The servo motor of a CNC rotary table drives its gear train through this first gear.

- **Motor shaft:** 19 mm across and 35 long, with a key 6 mm wide. The gear starts level with the shaft's end. The motor's register stands 3 mm out from its flange, so 32 mm of shaft are free.
- **Mating gear:** 36 teeth, module 1.5, pressure angle 20°, 17.5 mm wide. It also starts level with the shaft's end, and its axis lies 45 mm from the motor's.
- **Fitting:** it goes in on the motor, through a 70 mm bore.
- **Torque:** 2.39 N m rated, 7.2 N m at peak, reversing at every index move.
- **Speed:** 3000 rpm, in splashed oil, two shifts a day.
- **Position:** it must not wander along the shaft.
- **Quantity:** one for each table, 40 a year.

Module and centre distance settle the tooth count: 2 × 45 / 1.5 - 36 = 24. The pitch diameter is 36, so the peak of 7.2 N m puts 400 N on a tooth. Over a 16 mm face that bends it to about 400 / (16 × 1.5 × 0.34) = 49 MPa. Wear over two shifts matters more, so the teeth are nitrided.

A hub extends the gear to 27 mm, 5 short of the motor's register. It gives the key more length and carries an M5 set screw, at 90° to the keyway, that stops the gear from wandering. Spur teeth give no thrust, so one screw will do.

The hub is 32 across, just under the teeth's 32.25 root, so the hob can run out over it. About 3.4 mm of steel remains outside the keyway's corners.

The blank is 42CrMo4, turned from bar, tapped and broached, then hobbed. Its hub stays soft. The 19 mm bore is ground last, so that the teeth run true on the shaft.

The model, in FreeCAD:

```python
"""Pinion."""

import math
import FreeCAD as App
import Part
from FreeCAD import Vector

REAR = Vector(0, 1, 0)
UP = Vector(0, 0, 1)
M5 = (5, 0.8)
KEYWAY_R = 0.5
EDGE = 0.5
PRESSURE_ANGLE = 20
GEAR_MODULE = 1.5
PINION_TEETH = 24
GEAR_BACKLASH = 0.03
MOTOR_SHAFT_D = 19
MOTOR_KEY_W = 6
MOTOR_KEY_HUB = 2.8
PINION_W, PINION_L, PINION_HUB_D, PINION_SCREW_AT = 16, 27, 32, 21.5


def rims(part, *circles):
    """The round edges about the z axis with these (diameter, z)."""
    return [e for e in part.Edges if isinstance(e.Curve, Part.Circle) and any(abs(e.Curve.Radius - d / 2) < 1e-3 and (e.Curve.Center - Vector(0, 0, z)).Length < 1e-3 for d, z in circles)]


def keyway(bore, width, depth, length):
    """Through a hub, toward +x; DIN 6885"""
    slot = Part.makeBox(bore / 2 + depth, width, length, Vector(0, -width / 2, 0))
    corners = [e for e in slot.Edges if abs(e.BoundBox.ZLength - length) < 1e-3]
    return slot.makeFillet(KEYWAY_R, corners)


def gear_outline(module, teeth, backlash):
    """Involute teeth, 2.25 modules deep; one points along x."""
    pitch_r = module * teeth / 2
    base_r, root_r, tip_r = pitch_r * math.cos(math.radians(PRESSURE_ANGLE)), pitch_r - 1.25 * module, pitch_r + module
    low_r = max(base_r, root_r)
    radii = [low_r + (tip_r - low_r) * share for share in (0, 0.1, 0.3, 0.6, 1)]

    def involute(r):
        angle = math.acos(min(base_r / r, 1))
        return math.tan(angle) - angle

    def polar(r, angle):
        return Vector(r * math.cos(angle), r * math.sin(angle), 0)

    def point(r, tooth, side):
        half = math.pi / (2 * teeth) - backlash / (2 * pitch_r) + involute(pitch_r) - involute(r)
        return polar(r, math.radians(360 * tooth / teeth) + side * half)

    def flank(points):
        curve = Part.BSplineCurve()
        curve.interpolate(points)
        return curve.toShape()

    edges = []
    for k in range(teeth):
        middle = math.radians(360 * k / teeth)
        gap = math.radians(360 * (k + 0.5) / teeth)
        if base_r > root_r:
            edges.append(Part.LineSegment(point(root_r, k, -1), point(base_r, k, -1)).toShape())
        edges.append(flank([point(r, k, -1) for r in radii]))
        edges.append(Part.Arc(point(tip_r, k, -1), polar(tip_r, middle), point(tip_r, k, 1)).toShape())
        edges.append(flank([point(r, k, 1) for r in reversed(radii)]))
        if base_r > root_r:
            edges.append(Part.LineSegment(point(base_r, k, 1), point(root_r, k, 1)).toShape())
        edges.append(Part.Arc(point(root_r, k, 1), polar(root_r, gap), point(root_r, k + 1, -1)).toShape())
    return Part.Face(Part.Wire(edges))


pinion = gear_outline(GEAR_MODULE, PINION_TEETH, GEAR_BACKLASH).extrude(UP * PINION_W)
pinion = pinion.fuse(Part.makeCylinder(PINION_HUB_D / 2, PINION_L)).removeSplitter()
pinion = pinion.cut(Part.makeCylinder(MOTOR_SHAFT_D / 2, PINION_L))
pinion = pinion.makeChamfer(EDGE, rims(pinion, (MOTOR_SHAFT_D, 0), (MOTOR_SHAFT_D, PINION_L), (PINION_HUB_D, PINION_L)))
pinion = pinion.cut(keyway(MOTOR_SHAFT_D, MOTOR_KEY_W, MOTOR_KEY_HUB, PINION_L))  # keyed hub 19
pinion = pinion.cut(Part.makeCylinder(M5[0] / 2, PINION_HUB_D, Vector(0, 0, PINION_SCREW_AT), REAR))

result = pinion
Part.show(result)
```
